Nothing yet stops someone from tipping the deck of our cart carrier up off its four lifting rollers. Please design the catch, one per corner, 600 a year.

At each corner a steel track rests on a roller. Take the track's top as z = 0 and its middle as x = y = 0, with +x outboard. The track's outer face is x = 13, and it reaches down to z = -41.6. It has two M6 threads there, 10 deep, at y = ±20, z = -11. The roller is 26 mm in diameter with its axis along x at z = -32.6, spans x = -13.9 to -2.9, and moves up to 20 mm either way in y. A crank turns beyond x = -15. A guard lies below at z = -54.

The catch goes on from outboard once the deck is in place. It must not touch the roller in normal running. Allow 500 N of upward pull at one corner. Damp air gets in at times.

An L of 3.04 mm stainless does it: laser-cut, folded once and tumbled, with no tool to buy. One leg lies on the track's outer face, and the other turns in under the roller.

The roller's lowest point is z = -45.6. The lower leg's upper face is at -46.6, so the roller runs 1 mm clear, and the deck can rise only that far. The leg ends at x = -13, under 10 of the roller's 11 mm and 2 mm short of the crank. Its underside stays 4.5 mm above the guard.

It is 70 mm long, so the roller stays over it through its 20 mm travel either way. At 500 N, 22.5 mm from the upright leg's middle, the bending moment is 11.3 N m. Across the two 6.6 mm holes that gives about 130 MPa, under the sheet's yield of some 210.

The model, in CadQuery:

```python
"""Track keeper. It reaches under the roller, so that the deck can't be tipped off its cranks."""

import cadquery as cq

HEIGHT = 344.3
STROKE = 40
SHEET = 3.04
SKIN = 1.9
SHEET_R = 4
STRIP_T = 5
BACKING_T = 4.76
DECK_TOP = HEIGHT - STRIP_T - BACKING_T
BEAM_H = 30
BEAM_Z = DECK_TOP - SKIN - BEAM_H
SHAFT_Z = 250
THROW = STROKE / 2
FOLLOWER_D = 26
CELL_H = 40
RACE_W = 26
RACE_GAP = 27
KEEPER_L, KEEPER_SCREWS = 70, [(-20, -11), (20, -11)]
RACE_ROOF = BEAM_Z - CELL_H - (SHAFT_Z - THROW + FOLLOWER_D / 2)

x, z = RACE_W / 2, -RACE_ROOF - RACE_GAP
keeper = (
    cq.Workplane("XZ")
    .polyline([
        (x, -1),
        (x, z),
        (-x, z),
        (-x, z - SHEET),
        (x + SHEET, z - SHEET),
        (x + SHEET, -1),
    ])
    .close()
    .extrude(KEEPER_L / 2, both=True)
    .edges(cq.selectors.NearestToPointSelector((x, 0, z)))
    .fillet(SHEET_R)
    .edges(cq.selectors.NearestToPointSelector((x + SHEET, 0, z - SHEET)))
    .fillet(SHEET_R + SHEET)
)
screws = (
    cq.Workplane("YZ", origin=(x, 0, 0))
    .pushPoints(KEEPER_SCREWS)
    .circle(6.6 / 2)
    .extrude(SHEET)
)
keeper = keeper.cut(screws)

result = keeper
```
